- Holds one eyepiece of a binocular microscope and moves it 3 mm up or down when turned by hand, to suit the user's eye.
- Datum: the ring's top, where the eyepiece rests; depths go down, at mid travel.
- Eyepiece: a 23.2 mm barrel, 15 mm long, under a 33.5 mm shoulder.
- It turns on a fixed brass tube, 27.95 mm outside, that begins at 18.5 mm. The tube has a helical groove, 2.15 mm wide, 12 mm lead, which passes 31.8 mm on the side where the follower goes. A round groove, 22 mm across, runs from 19.5 to 27.5 mm.
- At 34 mm it enters a recess, 32 mm wide and 3.2 mm deep, with an index mark beside it, on the side opposite the follower.
- One dioptre is 0.625 mm.
- Greased; wiped with ethanol. 2,000 a year.

Two bores do the work: 23.25 mm for the eyepiece, 15.5 mm deep so the barrel never bottoms, and 28 mm below it to run on the tube with 0.05 mm of play.

I turn the ring from aluminium 6061-T6 in one piece and anodise it. An M2 thread at 31.8 mm takes a short screw whose tip follows the helix, so a quarter turn gives the 3 mm. A second M2 screw, at 23.5 mm, stands in the middle of the round groove. That groove is 8 mm long and the screw 2 mm thick, which stops the travel at 3 mm each way.

The lower end is 31.5 mm across to enter the recess. Above it the ring widens to 35.5 mm, slightly more than the eyepiece, so the fingers find it by touch.

Eleven shallow notches, 18 degrees apart, form the scale. Each step is 12 x 18 / 360 = 0.6 mm, close to one dioptre.

The part in build123d (millimetres):

```python
"""Diopter ring. Z points up along its axis; its top, the brief's datum, is at z = 103, so a depth is 103 - z."""

from functools import cache
from math import cos, radians, sin
from build123d import *

CUT = Mode.SUBTRACT
LEFT = (-1, 0, 0)
COARSE = {1.6: 0.35, 2: 0.4, 2.5: 0.45, 3: 0.5, 4: 0.7}  # metric thread pitches
TUBE_TOP = 103
HELIX_Z = 71.2


def polar(r, angle):
    return r * cos(radians(angle)), r * sin(radians(angle))


def drilled(d, depth, along, points, **more):
    return [dict(at=tuple(p), along=tuple(along), d=d, depth=depth, **more) for p in points]


def tapped(d, depth, along, points):
    return drilled(d - COARSE[d], depth + 2 * COARSE[d], along, points, tap=d, tap_depth=depth)


DIOPTER_STOP, DIOPTER_PIN = (tapped(2, 4, LEFT, [(16.5, 0, z)]) for z in (79.5, HELIX_Z))


def polygon(points, r=0):
    with BuildSketch() as sketch:
        Polygon(*points, align=None)
        if r:
            fillet(sketch.vertices(), r)
    return sketch.sketch


def prism(outline, z0, z1, plane=Plane.XY, taper=0, mode=Mode.ADD):
    """Extrudes a sketch, or the polygon through some points, from z0 to z1 over the plane."""
    sketch = polygon(outline) if isinstance(outline, list) else outline
    return extrude(plane.offset(z0) * sketch, abs(z1 - z0), plane.z_dir * (1 if z1 > z0 else -1), taper=taper, mode=mode)


def disc(d, at=(0, 0)):
    with BuildSketch() as sketch, Locations(at):
        Circle(d / 2)
    return sketch.sketch


@cache
def turned(*profile, edge=0.2):
    """A round piece from (diameter, z) or (diameter, z, radius) points; its square outer edges are broken."""
    points = [Vector(p[0] / 2, p[1]) for p in profile]
    face = polygon(points).face()

    def square(k):
        a, b = points[k - 1] - points[k], points[(k + 1) % len(points)] - points[k]
        return (a + b).X < 0 and abs(a.dot(b)) < 1e-6 and min(a.length, b.length) > 2.6 * edge and face.is_inside(points[k] + (a.normalized() + b.normalized()) / 50)

    with BuildPart() as piece:
        with BuildSketch(Plane.XZ) as section:
            add(face)
            corners = [section.vertices().sort_by_distance(p)[0] for k, p in enumerate(points) if edge and len(profile[k]) == 2 and square(k)]
            if corners:
                chamfer(corners, edge)
            for d, z, radius in (p for p in profile if len(p) == 3):
                fillet(section.vertices().sort_by_distance((d / 2, z))[0], radius)
        revolve(axis=Axis.Z)
    return piece.part


def mouth(hole):
    """The place of a hole's mouth, Z pointing out of it."""
    return Location(Plane(hole["at"], z_dir=-Vector(hole["along"])))


def hole_shape(h):
    d, depth, wide = h["d"], h["depth"], h.get("tap", h.get("ream", h["d"]))
    step, sunk = h.get("tap_depth", depth - 0.5), h.get("countersink", wide)
    profile = [(0, 0.5), (sunk, 0.5), (sunk, 0), (wide, (wide - sunk) / 2), (wide, -step), (d, -step), (d, -depth), (0, -depth - 0.3 * d)]
    return turned(*dict.fromkeys(profile), edge=0)


def drill(holes):
    add([mouth(hole) * hole_shape(hole) for hole in holes], mode=CUT)


TUBE_GRIP = [(31.5, 76), (35.5, 90), (35.5, TUBE_TOP - 1), (34, TUBE_TOP), (23.25, TUBE_TOP), (23.25, 87.5)]
DIOPTER_TICKS = [polar(16.35, 180 + 18 * k) for k in range(-5, 6)]  # one dioptre each

with BuildPart() as sleeve:
    add(turned((28, 69), (31.5, 69), *TUBE_GRIP, (28, 87.5)))
    for at in DIOPTER_TICKS:
        prism(disc(1.5, at), 69, 73, mode=CUT)
    drill(DIOPTER_STOP + DIOPTER_PIN)

result = sleeve.part
```
